People turn the camera head by hand, and its small gears must not strip. So the pinion has to slip on the motor shaft at about 0.45 N m; normal running takes about 0.11. Design the part between shaft and pinion.

From the motor's face: the shaft is 3 in diameter, flatted to 2.5 from z 3, and ends at z 12. The motor is screwed to a wall that reaches z 3. The brass pinion has a 6 mm bore, is 4 wide, must sit at z 7.5 to 11.5, and measures 14 at its tooth roots. A disc spring (12.5 × 6.2, 0.6 high when pressed) pushes it with 280 N, under a round M6 × 0.5 nut 2 thick. A cover begins at z 14.7.

It runs dry, in gas. Two motors a crawler make 300 hubs a year.

The pinion needs a smooth face to rub on and a true journal, so the hub is turned in one chucking from stainless 316, which also does not rust onto the brass.

A collar 12 across is the friction face. It stays inside the pinion's 14 mm roots and starts at z 3.5, clear of the wall. Slip happens there, at about 4.7 mm mean radius, and where the spring's inner edge meets the nut, at 3.1. With a friction of 0.2 that gives 280 N × 0.2 × 7.8 mm = 0.44 N m. Friction varies, so the nut is set on test and then glued.

The journal is 5.96 for the 6 mm bore. A relief groove 0.8 wide lets the M6 × 0.5 thread finish before the nut, and the hub ends at z 14.5, just under the cover. The bore is broached to the shaft's flat with 0.04 play; adhesive fixes the hub on the shaft.

The model, in CadQuery:

```python
"""Clutch hub. The disc spring presses the pinion on this collar with 280 N: it slips at about 0.45 N m, four times its running torque"""

import math
import cadquery as cq

LEAD_IN = 0.4  # chamfer on seats, spigots and shaft ends
PLAY = 0.04  # running and sliding fits, off the shaft
FINE_W = 4
CLUTCH_FOOT = 3.5
CLUTCH_COLLAR = 7.5
CLUTCH_D = 6
CLUTCH_END = 14.5

HEAD_MOTOR_SHAFT = 3
HEAD_MOTOR_FLAT = 2.5


def d_shape(d, flat):
    """A round of d with a flat on +x, that far from the middle."""
    y = math.sqrt((d / 2) ** 2 - flat ** 2)
    return cq.Workplane("XY").moveTo(flat, y).threePointArc((-d / 2, 0), (flat, -y)).close()


CLUTCH_SHOULDER = CLUTCH_COLLAR + FINE_W - 0.3
CLUTCH_FLAT = HEAD_MOTOR_FLAT - HEAD_MOTOR_SHAFT / 2


def clutch_bore():
    return d_shape(HEAD_MOTOR_SHAFT + PLAY, CLUTCH_FLAT + PLAY / 2)


def clutch_hub_section():
    r = (CLUTCH_D - PLAY) / 2
    return cq.Workplane("XZ").polyline([
        (0, CLUTCH_FOOT), (6, CLUTCH_FOOT), (6, CLUTCH_COLLAR), (r, CLUTCH_COLLAR), (r, CLUTCH_SHOULDER), (2.6, CLUTCH_SHOULDER),
        (2.6, CLUTCH_SHOULDER + 0.8), (r, CLUTCH_SHOULDER + 0.8), (r, CLUTCH_END), (0, CLUTCH_END),
    ]).close()


hub = (
    clutch_hub_section()
    .revolve(360, (0, 0, 0), (0, 1, 0))
    .faces("<Z").edges().chamfer(LEAD_IN)
    .faces(">Z").edges().chamfer(0.3)
    .cut(clutch_bore().extrude(CLUTCH_END))
)

result = hub
```
